Inside each arm of a small quadcopter two motor leads run over a light board and must be kept from wandering into the drive. Design the piece that holds them down; there are two on each board, 160,000 a year in all.

Datum is the board's top face and the axis of the 2 mm screw that already holds that end of the board. The leads are 1.6 mm across, run parallel along the arm and lie 4.6 mm either side of the screw. The board is 15 mm wide. The screw is 6 mm long with a 3.8 mm head, and can spare 1.5 mm of its length. The load is only the leads' own spring and the rotors' vibration. The leads must not be crushed, and the fitter lays them before this piece goes on.

Using the screw that is already there saves 160,000 screws a year, so the clip is a saddle under its head. The middle web is 1.2 mm thick, within the 1.5 mm that the screw can spare, and has a 2.3 mm hole.

A hump on each side covers one lead. Its channel is 2 mm high and 2.2 to 2.4 mm wide, so a 1.6 mm lead is caged without being squeezed, and the mouth is the wider end, which helps it drop over wires already laid. The humps stand at least 4.6 mm apart and clear the 3.8 mm screw head.

The clip is 14.2 mm wide, inside the board's 15 mm, and 5 mm long. It is moulded in ABS with walls of about 1.2 mm. Both channels open downward, so a plain two-part mould makes it.

The model, in CadQuery:

```python
"""Wire clip."""

from math import radians, tan
import cadquery as cq

THIN = 1.2  # roof of each hump, over its channel
DRAFT = 1.0
CLEAR_D = 2.3
CLIP_T = 1.2
CLIP_W = 5
WIRE_V = 4.6


def slope(angle):
    return tan(radians(angle))


def block(length, width, height, draft=DRAFT):
    """Block on z = 0: length by width at the base, narrowing by the draft toward the top."""
    less = 2 * height * slope(draft)
    return (
        cq.Workplane("XY")
        .rect(length, width)
        .workplane(offset=height)
        .rect(length - less, width - less)
        .loft(ruled=True)
    )


half = [(WIRE_V - 1.2, 0), (WIRE_V - 1.1, 2), (WIRE_V + 1.1, 2), (WIRE_V + 1.2, 0), (WIRE_V + 2.5, 0), (WIRE_V + 2.3, 2 + THIN),
        (WIRE_V - 2.2, 2 + THIN), (WIRE_V - 2.3, CLIP_T)]
clip = (
    cq.Workplane("YZ")
    .polyline(half + [(-v, z) for v, z in half[::-1]])
    .close()
    .extrude(CLIP_W / 2, both=True)
    .intersect(block(CLIP_W, 20, 4))
    .cut(cq.Workplane("XY").circle(CLEAR_D / 2).extrude(CLIP_T))
)

result = clip
```
